This is the front half of a drive cover on a motion platform. Datum: centre line, rear seam at y = 0, heights from the floor.

Profile, set by flat side covers at x ±293: level at 227.5 to y 371, down at 65° to y 428, vertical to 65.

Keep clear of:
- arch and posts: x ±150 to ±278, y 0 to 32
- spring lugs, 28 wide, standing up through the top at x ±226, y 78 to 83; the cover must slide forward off them
- a moving rod, 20 thick, at y 345, swinging from x 0 to 39
- its crank, turning at y 324 to 334 from x −14 to 115, up to height 214, or 188 beyond x 70
- rollers, 36 wide, at x ±252, below height 95.

Threads: M5 at (±285.5, 77), (±125, 73), on the slope 70 mm above its lower bend, and at height 81 on the vertical part, both at x ±285.5; M8 at (±285.5, 20).

Give it two hand holds. Indoor use, 400 a year.

Sliding off past the lugs decides the cut-outs. Each lug has a window 46 × 28 mm, and from it a slit 32 mm wide runs back into the bay for the arch. A 28 mm lug passes along that slit, so the springs' lugs can stay in place. The rod can't: its slot is closed and leaves 7 mm fore and aft, where the slide needs over 80 mm. So the rod comes out first. With the power off, the crank up and the empty seat's nose held down against the gas springs, which push it up, unbolt the rod's upper end and unscrew the rod from its lower rod end, whose nut then stands above the cover; tip that rod end down through the slot.

But for the cups under its hand holds, the cover is one sheet of 1.5 mm DC01, laser-cut, folded twice (65° and 25°) and powder-coated. The bends follow the side covers and stiffen the 585 mm width. At this volume a press tool would not pay.

The rod swings to one side only, so its slot is offset: 68 × 34 mm, from x −17 to 51. Notches 44 mm wide rise from the lower edge to height 98 over the rollers. Two slots of 90 × 28 mm at x ±120 serve as hand holds, each long enough for four fingers. Left open, the right one would let a finger reach the crank, which passes 38 mm below the top at its rear edge. So a closed cup of 1.5 mm sheet, 98 × 36 mm and 26 mm deep, is welded under each before coating. The right cup's floor stays 12 mm above the crank, and its inner end, at x 71, lies outside the part of the sweep that rises to 214.

Eight 5.5 mm and two 8.5 mm holes take the screws. A 0.3 mm gap is left at the seam and at each side.

The model, in CadQuery:

```python
"""Front hood. x and y are the brief's; z = 0 is the underside of its top, 226 above the floor."""

import math
import cadquery as cq

SIDES = (1, -1)  # right, left

TUBE_15_30 = (15, 30)
TUBE_15_20 = (15, 20)
M5_FREE = 5.5
M8_FREE = 8.5
PAIR = 20  # bolts go in pairs, this far to each side
FORK_PLAY = 0.5  # between cheeks that slip over a mate, before coating; their bolts draw them in
ROD_FRONT_Y = 345
FRAME_IN, FRAME_OUT = 278, 293
FRAME_X = (FRAME_IN + FRAME_OUT) / 2
SILL_Z = 80
RAIL_Z = 216
SILL_UNDER = SILL_Z - TUBE_15_30[1] / 2
FRAME_TOP = RAIL_Z + TUBE_15_20[1] / 2
TIE_Y = 73
SLEEVE_L = 44
FORK_T = 4
FORK_HALF = (SLEEVE_L + FORK_PLAY) / 2 + FORK_T
FRONT_ROLLER_X = FRAME_IN - FORK_HALF
COVER_T, COVER_GAP = 1.5, 0.3
HOOD_Z, HOOD_UNDER = FRAME_TOP + COVER_T, SILL_UNDER
HOOD_TOP_FRONT = 371
HOOD_FRONT = 428
FRONT_SLOPE = 65
FRONT_KNEE_Z = HOOD_Z - (HOOD_FRONT - HOOD_TOP_FRONT) * math.tan(math.radians(FRONT_SLOPE))
HOOD_SCREW_Y, TIE_SCREW_X = 77, 125
SKIRT_SCREW_Z = 81
FRONT_SLOPE_SCREW = 70
ARCH_WINDOW_X, ARCH_WINDOW_W = 130, 84
FRONT_SLOT_W, FRONT_SLOT_L = 34, 68
GRIP_X, GRIP_Y, GRIP_L, GRIP_W = 120, 348, 90, 28
GRIP_CUP = (98, 36, 26)  # closes each grip against the front crank
LUG_WINDOW = (46, 28)
ROLLER_NOTCH_W = 44
ROLLER_NOTCH_Z = 98
LUG_SLIT = 32
GAS_Y = 93
GAS_LOW_X = 226


def both_sides(x, y):
    return [(side * x, y) for side in SIDES]


# The bent sheet: top, slope and skirt; every bend has one thickness as its inside radius
t = COVER_T
half = FRAME_OUT - COVER_GAP
slope = math.radians(FRONT_SLOPE)
knee_z = FRONT_KNEE_Z - FRAME_TOP
hem_z = HOOD_UNDER - FRAME_TOP
outer = [(HOOD_TOP_FRONT, t), (HOOD_FRONT, knee_z)]
inner = [
    (HOOD_TOP_FRONT - t * math.tan(slope / 2), 0),
    (HOOD_FRONT - t, knee_z - t * math.tan((math.pi / 2 - slope) / 2)),
]
hood = (
    cq.Workplane("YZ")
    .polyline([
        (COVER_GAP, t), *outer, (HOOD_FRONT, hem_z),
        (HOOD_FRONT - t, hem_z), *reversed(inner), (COVER_GAP, 0),
    ])
    .close()
    .extrude(half, both=True)
)
for corners, radius in ((outer, 2 * t), (inner, t)):
    for y, z in corners:
        hood = hood.edges(cq.selectors.NearestToPointSelector((0, y, z))).fillet(radius)

# Openings in the top
top = cq.Workplane("XY", origin=(0, 0, -1))
depth = t + 2
window_end = FRAME_IN + 0.5
arch_windows = (
    top.pushPoints(both_sides((ARCH_WINDOW_X + window_end) / 2, 0))
    .slot2D(window_end - ARCH_WINDOW_X, ARCH_WINDOW_W)
    .extrude(depth)
)
arch_ends = (
    top.pushPoints(both_sides(window_end - ARCH_WINDOW_W / 4, 0))
    .rect(ARCH_WINDOW_W / 2, ARCH_WINDOW_W)
    .extrude(depth)
)
grips = top.pushPoints(both_sides(GRIP_X, GRIP_Y)).slot2D(GRIP_L, GRIP_W).extrude(depth)
lug_windows = (
    top.pushPoints(both_sides(GAS_LOW_X, GAS_Y - 5))
    .rect(*LUG_WINDOW)
    .extrude(depth)
    .edges("|Z")
    .fillet(4)
)
lug_slits = (
    top.pushPoints(both_sides(GAS_LOW_X, (GAS_Y - 5) / 2))
    .rect(LUG_SLIT, GAS_Y - 5)
    .extrude(depth)
)
rod_slot = (
    top.pushPoints([((FRONT_SLOT_L - FRONT_SLOT_W) / 2, ROD_FRONT_Y)])
    .slot2D(FRONT_SLOT_L, FRONT_SLOT_W)
    .extrude(depth)
)
top_screws = (
    top.pushPoints(both_sides(FRAME_X, HOOD_SCREW_Y) + both_sides(TIE_SCREW_X, TIE_Y))
    .circle(M5_FREE / 2)
    .extrude(depth)
)
top_bolts = top.pushPoints(both_sides(FRAME_X, PAIR)).circle(M8_FREE / 2).extrude(depth)
for opening in (arch_windows, arch_ends, grips, lug_windows, lug_slits, rod_slot, top_screws, top_bolts):
    hood = hood.cut(opening)

# Screws in the slope
slope_plane = cq.Plane(
    origin=(
        0,
        HOOD_FRONT - FRONT_SLOPE_SCREW * math.cos(slope),
        knee_z + FRONT_SLOPE_SCREW * math.sin(slope),
    ),
    xDir=(1, 0, 0),
    normal=(0, math.sin(slope), math.cos(slope)),
)
hood = hood.cut(
    cq.Workplane(slope_plane)
    .pushPoints(both_sides(FRAME_X, 0))
    .circle(M5_FREE / 2)
    .extrude(2 * t, both=True)
)

# Screws and roller notches in the skirt
skirt = cq.Workplane("XZ", origin=(0, HOOD_FRONT + 1, 0))
skirt_screws = (
    skirt.pushPoints(both_sides(FRAME_X, SKIRT_SCREW_Z - FRAME_TOP))
    .circle(M5_FREE / 2)
    .extrude(depth)
)
roller_notches = (
    skirt.pushPoints(both_sides(FRONT_ROLLER_X, hem_z))
    .rect(ROLLER_NOTCH_W, 2 * (ROLLER_NOTCH_Z - HOOD_UNDER))
    .extrude(depth)
    .edges("|Y")
    .fillet(2)
)
hood = hood.cut(skirt_screws).cut(roller_notches)

# Grip cups, which are welded on; their bends aren't drawn
long, wide, deep = GRIP_CUP
cups = (
    cq.Workplane("XY", origin=(0, 0, -deep))
    .pushPoints(both_sides(GRIP_X, GRIP_Y))
    .rect(long, wide)
    .extrude(deep)
)
hollows = (
    cq.Workplane("XY", origin=(0, 0, -deep + COVER_T))
    .pushPoints(both_sides(GRIP_X, GRIP_Y))
    .rect(long - 2 * COVER_T, wide - 2 * COVER_T)
    .extrude(deep - COVER_T)
)

result = hood.union(cups.cut(hollows))
```
